- Gives metal to drill away when a motor's finished rotor is balanced; one ring at each end.
- Up to 10 g mm must be removable at each end.
- Shaft: 20 mm seat, 28 to 37 µm over size; the ring is pushed on along it.
- Rotor core: steel, flat end face, 34 mm across. Eight magnets lie in its rim, from radius 15 to 19, and their ends are level with that face. The ring must not draw off their field.
- Room: 5 mm along the shaft at each end; radius 19 at most. The shaft's collar, 23 mm across, is placed to suit the ring and touches it at the front. At the rear the brake's hub, 36.5 mm across, stands 5.8 mm from the core.
- 5000 rpm, 115 °C.
- Needed: 16,000 a year.

A steel ring would short-circuit the magnets whose ends it touches, so the ring is brass. C360 also turns and drills cleanly, and hollow bar wastes little.

It is 34 mm across, as large as the core, and 2.5 mm thick. It is drilled from its rim toward the shaft: collar and brake hub stand in the way of a drill along the shaft, and a hole right through the ring would run into core and magnets. A 1.8 mm hole, 5 mm deep in the middle of the rim, removes 0.11 g at a mean radius of 14.5, or 1.6 g mm. Nine of them, 14° apart, give about 11 g mm, which covers the need with 0.35 mm of metal left on either side of each hole and 1.1 mm between their inner ends. Half the room along the shaft stays free.

The bore is reamed to 20 H7 for a press fit of at least 7 µm when cold. Brass grows about 16 µm more than steel on its way to 115 °C, so a loose pair would lose its grip; the flat face is therefore also glued to the core. Chamfers of 0.3 mm lead the ring on.

The model, in CadQuery:

```python
"""Balance ring."""

import cadquery as cq

LEAD = 0.3  # lead-in chamfer
CORE_BORE, CORE_D = 20, 34  # the rotor core's bore and diameter
BALANCE_D, BALANCE_T = CORE_D, 2.5


result = (
    cq.Workplane("XY")
    .circle(BALANCE_D / 2)
    .circle(CORE_BORE / 2)
    .extrude(BALANCE_T)
    .faces("<Z")
    .edges()
    .chamfer(LEAD)
)
```
